A drone has a small antenna at each side on a mast that folds outward for transport. This part carries the mast's pivot.

Datum: the pivot, which lies fore and aft, 94 mm above the deck.
- Mast: 10 mm rod with two flats 7 mm apart near the pivot. Its heel reaches 18 mm past the pivot. With antenna it weighs about 70 g.
- It turns 90°, from upright to lying outboard, and must stop firmly at both ends.
- An M5 bolt with disc springs presses the mast's flat against this part with 300 N.
- An index plunger with an M6 thread and a 3 mm pin locks the upright mast by its heel, 13 mm below the pivot.
- The deck takes two M4 screws from above, 16 mm inboard and 8 mm outboard of the pivot.
- Rotor vibration, rain. 400 a year; one shape for both sides.

The part is a flat profile with a step in it, so I mill it from 6061, at a volume too small for a casting tool. It is 10 mm thick in the column and foot. The head is cut back to 5 mm, which gives the mast's flat a face to turn on and leaves the heel room to swing.

One block left standing on the head does both stops. Upright, the mast's side rests against the block's outboard face. Folded, the heel comes up under the same block. Both faces lie 5 mm from the pivot, half the rod's diameter.

A 5 mm hole takes the pivot bolt, and the M6 thread for the plunger sits 13 mm below it.

The foot is 33 mm long and 5 mm thick, with a screw on each side of the 10 mm column. Filleted corners let an end mill cut the outline and spread the stress from vibration.

The model, in build123d:

```python
"""Mast post. Origin on the pivot, y up. The block on its head stops the upright mast, and the folded one's heel"""

from build123d import *

PLATE = 1.5
BELLY_Z = 226
BOX_HEIGHT = 27
FLOOR_Z = BELLY_Z + PLATE
CEILING_Z = FLOOR_Z + BOX_HEIGHT
DECK_Z = CEILING_Z + PLATE
CLEAR = {3: 3.4, 4: 4.5, 5: 5.5, 6: 6.6, 8: 8.1}  # clearance holes, by thread size; M8 is a close fit
MAST_Z = 350
MAST_D = 10
MAST_FLATS = 7
MAST_HEEL = 18
MAST_POST_T, MAST_REBATE, MAST_POST_FOOT, MAST_STOP = 10, 5, 5, 13
MAST_COLUMN, MAST_POST_SCREWS = (-9, 1), (-16, 8)  # outboard of the pivot
INDEX_R = 13
INDEX_THREAD = 6


def outline(corners, plane=Plane.XY):
    """A closed sketch through corners (u, v) or (u, v, radius)."""
    with BuildSketch(plane) as sketch:
        Polygon(*[c[:2] for c in corners], align=None)
        for u, v, radius in (c for c in corners if len(c) > 2):
            fillet(sketch.vertices().sort_by_distance((u, v, 0))[0], radius)
    return sketch.sketch


MAST_POST_MID = MAST_REBATE - MAST_FLATS / 2 - MAST_POST_T / 2

foot, (inner, outer) = DECK_Z - MAST_Z, MAST_COLUMN
heel, toe, instep = MAST_POST_SCREWS[0] - 4.5, MAST_POST_SCREWS[1] + 4.5, foot + MAST_POST_FOOT
edge = outline([(toe, foot), (toe, instep, 1), (outer, instep, 3.2), (outer, -32, 6), (6, -20, 6), (6, MAST_STOP, 5), (-MAST_STOP, MAST_STOP, 1), (-MAST_STOP, 2, 4),
                (inner, -6, 6), (inner, instep, 3.2), (heel, instep, 1), (heel, foot)])
with BuildPart() as post:
    with BuildSketch(Plane.XY.offset(-MAST_FLATS / 2)):
        add(edge)
    extrude(amount=MAST_REBATE - MAST_POST_T)
    with BuildSketch(Plane.XY.offset(-MAST_FLATS / 2)):
        with Locations((-MAST_D / 2, MAST_D / 2)):
            Rectangle(MAST_STOP, MAST_STOP, align=(Align.MAX, Align.MIN))
        with Locations((heel, -MAST_HEEL - 2)):
            Rectangle(toe - heel, -foot, align=(Align.MIN, Align.MAX))
        add(edge, mode=Mode.INTERSECT)
    extrude(amount=MAST_REBATE)
    Hole(2.5)
    with Locations((0, -INDEX_R)):
        Hole(INDEX_THREAD / 2)
    with Locations(*[Location((x, foot, MAST_POST_MID), (90, 0, 0)) for x in MAST_POST_SCREWS]):
        Hole(CLEAR[4] / 2, MAST_POST_FOOT + 1)

result = post.part
```
